Each drive tray in a server shows two status lamps at its front, and this piece carries one of them through the sliding latch. The light arrives from a 0.5 mm fibre whose end is fixed 8.4 mm behind the latch's front face, on the same axis when the latch is at rest. The block that holds the fibre reaches 0.1 mm further forward than its end. From that face, the latch offers a 1.17 mm square hole through the first 1.9 mm, then a channel 1.4 mm wide that is open below, has its roof 0.7 mm above the axis and ends at the latch's back face, 7.1 mm in. Above the channel that back face is flat for at least 1.1 mm. The front face slopes back from 0.1 mm below the axis upward, by 0.4 mm at the hole's top. The guide is put in from the rear, must stop at the right depth and must not fall out when the latch is worked. We need 400,000 a year, two for each tray.

A square bar suits the hole and can be moulded with a flat parting at its underside, so no parting line crosses the end faces that pass the light. I make it 1.2 mm square in clear polycarbonate. That is 0.03 mm over the hole, enough for a light press without glue. Moulding can shift either size by as much, so the guide's cavity is finished to suit the hole as measured in moulded latches.

A fibre of 0.5 mm facing a 1.2 mm bar can be 0.35 mm off centre and still lie wholly within its end. The bar is 8.1 mm long, which leaves 0.3 mm to the fibre and 0.2 mm to the block round it, so nothing rubs as the latch slides. The front end is square, so its top edge stands 0.4 mm proud of the latch's sloping face.

A lug 1 mm long stands 0.8 mm above the bar at its rear. It meets the latch's back face and sets the depth. The mould is polished, and the gate goes on a side, away from both ends. Its stub must stand out less than 0.1 mm, which is the bar's room on each side in the channel.

The model, in CadQuery:

```python
"""Light guide. A square bar, pressed into the latch up to its lug. Its rear end faces a fibre.

x runs rearward, with the latch's front face at x = -14.7; y and z start from the bar's axis, z up.
"""

import cadquery as cq

FACE_X = -14.7
LATCH_BACK_X = -7.6
LIGHT_W = 1.2
LUG_L = 1
LUG_H = 0.8

half = LIGHT_W / 2
result = (
    cq.Workplane("XZ")
    .moveTo(FACE_X, -half)
    .lineTo(LATCH_BACK_X + LUG_L, -half)
    .lineTo(LATCH_BACK_X + LUG_L, half + LUG_H)
    .lineTo(LATCH_BACK_X, half + LUG_H)
    .lineTo(LATCH_BACK_X, half)
    .lineTo(FACE_X, half)
    .close()
    .extrude(half, both=True)
)
```
